In a ball nut, each one-turn circuit needs a piece that takes the balls out of the shaft's groove and returns them one lead back, in either direction. Four go in each nut, 80,000 a year.

Measured from the screw's axis and the middle of the piece's window:
- Balls are 3.175 mm on a 16.6 mm circle; lead 5 mm, right hand. They arrive at about 1 m/s, in grease, and push outward.
- The shaft's crest is at 8 mm radius.
- The nut's bore is 17.2 mm. The window through its wall is a round-ended slot, 14 x 6 mm, tilted 22 degrees against the helix.
- The nut's groove, a close fit round the balls, passes 2.5 mm to each side of the window's middle. It carries no balls there.
- Nothing may stand beyond 14 mm radius, where the housing begins.

Balls slide and knock through this piece, so I mould it in acetal, which is slippery and tough. The channel is 3.4 mm wide and lifts the ball's centre by 1.35 mm, so that the ball clears the crest by 0.06 mm. It crosses in a smooth S over 78 degrees, the same from both ends. Its legs flare by 4 degrees and it is open toward the shaft, so the core draws straight out.

The plug is 0.08 mm larger than the window in length and width. Pressed in from the bore, it holds and seals. Two ball-nosed lugs seat in the nut's empty groove and stop it moving outward. They point the same way as the mould opens.

The underside lies at 8.2 mm radius, 0.2 mm off the shaft, and the top at 13.5 mm, below the housing.

The part in build123d (millimetres):

```python
"""Deflector."""

from math import cos, radians, sin
from build123d import *

LEAD = 5
BALL_D = 3.175  # 1/8 inch nominal; the play is set by choosing among graded balls
BALL_CIRCLE = 16.6
WINDOW_L, WINDOW_W, WINDOW_SLANT = 14, 6, 22
CROSSING, LIFT = 39, 1.35  # half the angle in which a ball crosses the crest, and its rise
CHANNEL_W, CHANNEL_FLARE = 3.4, 4
DEFLECTOR_GRIP = 0.08  # over its window's length and width: pressed in, it stays and seals
DEFLECTOR_BORE, DEFLECTOR_TOP, DEFLECTOR_EDGE = 16.4, 27, 0.3
LUG_ANGLE = 15


def wound(angle):
    """A move of so many degrees along the track."""
    return Pos(0, 0, LEAD * angle / 360) * Rot(0, 0, angle)


def radial(angle, z, r=0):
    """A plane that looks outward at that angle; its y runs along the nut."""
    a = radians(angle)
    return Plane((r * cos(a), r * sin(a), z), x_dir=(-sin(a), cos(a), 0), z_dir=(cos(a), sin(a), 0))


def ball_path(angle):
    """A ball's centre, from the middle of its deflector: back over the crest, then round the groove."""
    across = sin(radians(90 * max(-1, min(1, angle / CROSSING))))
    r = BALL_CIRCLE / 2 + LIFT * (1 - across**4)
    return Vector(r * cos(radians(angle)), r * sin(radians(angle)), LEAD * (angle / 360 - across / 2))


def return_channel():
    """The S-shaped way over the crest: a half round on flared legs, open toward the shaft."""
    with BuildSketch() as section:
        with BuildLine():
            roof = CenterArc((0, 0), CHANNEL_W / 2, CHANNEL_FLARE, 180 - 2 * CHANNEL_FLARE)
            foot = PolarLine(roof @ 0, 2, CHANNEL_FLARE - 90) @ 1
            Polyline(foot, (-foot.X, foot.Y), roof @ 1)
        make_face()
    with BuildPart() as channel:
        for angle in range(-60, 61, 5):
            way = ball_path(angle + 1) - ball_path(angle - 1)
            with BuildSketch(Plane(ball_path(angle), x_dir=Vector(1, 0, 0).cross(way), z_dir=way)):
                add(section.sketch)
        loft()
    return channel.part


def deflector_plug():
    """Built about the screw's axis, on +x. The two lugs rest in the nut's idle groove and take the balls' outward push."""
    with BuildPart() as lug:  # a ball's nose on a straight shank, which draws from the mould
        with BuildSketch(), Locations((-BALL_D / 2, 0)):
            SlotCenterToCenter(BALL_D, BALL_D)
            split(bisect_by=Plane.XZ)
        revolve(axis=Axis.X)
    with BuildPart() as plug:
        with BuildSketch(radial(0, 0, DEFLECTOR_BORE / 4)):
            SlotOverall(WINDOW_L + DEFLECTOR_GRIP, WINDOW_W + DEFLECTOR_GRIP, rotation=-WINDOW_SLANT)
        extrude(amount=DEFLECTOR_TOP / 2)
        Cylinder(DEFLECTOR_TOP / 2, WINDOW_L, rotation=(0, 0, 180), mode=Mode.INTERSECT)
        chamfer(plug.faces().sort_by(Axis.X)[-1].edges(), DEFLECTOR_EDGE)
        with Locations([(Pos(0, 0, way * LEAD / 2) * wound(way * LUG_ANGLE) * Pos(BALL_CIRCLE / 2, 0, 0)).position for way in (1, -1)]):
            add(lug.part)
        Cylinder(DEFLECTOR_BORE / 2, WINDOW_L, rotation=(0, 0, 180), mode=Mode.SUBTRACT)
    return plug.part


plug, channel = deflector_plug(), return_channel()
with BuildPart() as deflector:
    add(plug)
    add(channel, mode=Mode.SUBTRACT)

result = deflector.part
```
